- Bearing on which the mast of a small walking machine rocks.
- Datum: the pivot's axis, and the mid-plane of the mast's 6 mm thick aluminium column.
- Fixed in a 9.00 mm hole in that column.
- Runs on a stainless journal, 6.94 mm in diameter and 6.6 mm long, clamped between two 9 mm steel washers.
- The washers take the end thrust. They must not rub on the aluminium.
- About 30 N across the axis; 8° of rocking about every 11 s, greased with PTFE.
- Friction should stay near 0.01 N m, since the driving wires have little to spare.
- Two needed a year.

Slow rocking under grease suits a plain bearing. The pressure is only 30 / (7 × 6.4) = 0.7 MPa. Phosphor bronze runs well on stainless steel, and two pieces a year are turned from bar. At a friction coefficient of 0.1, the 3.5 mm radius gives about 10 N mm, which is what the brief allows.

The outside is 9.04 mm, so the bush holds by its press fit and needs no screw. Pressing it in closes the 7 mm bore by about 0.02 mm, which leaves 0.04 mm of play on the journal.

The length does two jobs. At 6.4 mm the bush stands 0.2 mm out of the column on each side, so the washers meet bronze and not aluminium. It is also 0.2 mm shorter than the journal, so it stays free when the washers are clamped. Chamfers of 0.3 mm lead it into the hole and onto the journal.

The model, in CadQuery:

```python
"""Pivot bush. Pressed into the mast, and run in PTFE grease; both ends stand proud, so that the washers run on bronze"""

import cadquery as cq

EDGE = 0.3  # lead-in chamfers
BUSH_D, BUSH_L, BUSH_PRESS = 9, 6.4, 0.04
PIVOT_D = 7

result = (
    cq.Workplane("XY", origin=(0, 0, -BUSH_L / 2))
    .circle((BUSH_D + BUSH_PRESS) / 2)
    .circle(PIVOT_D / 2)
    .extrude(BUSH_L)
    .faces("|Z")
    .edges()
    .chamfer(EDGE)
)
```
